- Job: carry the foam gasket along the top or bottom edge of a wall panel, behind which filtered air stands at 375 Pa.
- Datum: the panel's visible face and the outside of its long edge.
- The panel is a shallow tray of 1 mm sheet. Its walls run back to 13 mm behind the face, with an inside bend radius of 2 mm. Between the end walls there are 1174 mm.
- The seat for the gasket is a flat steel face, 15 mm behind the visible face.
- Gasket: 18 mm wide, lying from 2 to 20 mm inside the panel's edge. It is 8 mm thick when free and must be squeezed to 5 all along.
- The squeezed foam presses with 5 kPa.
- Nothing may show on the visible face.
- Filtered air touches the part; 5 to 35 °C.
- 1200 a year.

The squeezed gasket needs 5 mm in front of a seat at 15, so its support must lie 10 mm behind the panel's face. The panel's wall goes on to 13 mm, so the support can't be folded from that wall's end. It is a separate angle of 1 mm stainless 304, laser-cut and bent once.

- **Broad leg:** it ends 20 mm inside the panel's edge, level with the gasket's inner side. As a cantilever it sees 0.005 x 18² / 2 = 0.8 N mm per mm of length, or 5 MPa, so it stays flat under the foam.
- **Short leg:** 7 mm high. It covers the flat part of the wall, from the end of the bend at 3 mm up to 10. It is laser-welded there, on the wall, so the visible face gets no weld.
- **Length:** 1173 mm, which leaves 0.5 mm at each end to drop it in.

CAD program (OpenSCAD, mm):

```openscad
// Panel edge lip. y = 0 is the outside of the panel's long edge. z = 0 is the face
// that carries the gasket, 10 mm behind the panel's visible face; z runs toward the seat.

$fn = 96;

PAN_R = 2;
T = 1;
LIP = 20;
PANEL_D = 15;
NOZZLE_PANEL_L = 1176;
GASKET_GAP = 5;

length = NOZZLE_PANEL_L - 3 * T;
bottom = PAN_R + T + GASKET_GAP - PANEL_D;

// Points of an arc round c, from angle a to angle b.
function arc(c, r, a, b) =
    let (n = ceil($fn * abs(b - a) / 360))
    [for (i = [0 : n]) let (w = a + (b - a) * i / n) c + r * [cos(w), sin(w)]];

// Section of the folded sheet; r is the inside radius.
module folded(t, r) {
    bend = [-t - (r + t), -(r + t)];
    polygon(concat(
        [[-t, bottom]],
        arc(bend, r + t, 0, 90),
        [[-LIP, 0], [-LIP, -t]],
        arc(bend, r, 90, 0),
        [[-2 * t, bottom]]
    ));
}

rotate([90, 0, 90])
    linear_extrude(height = length, center = true)
        folded(T, T);
```
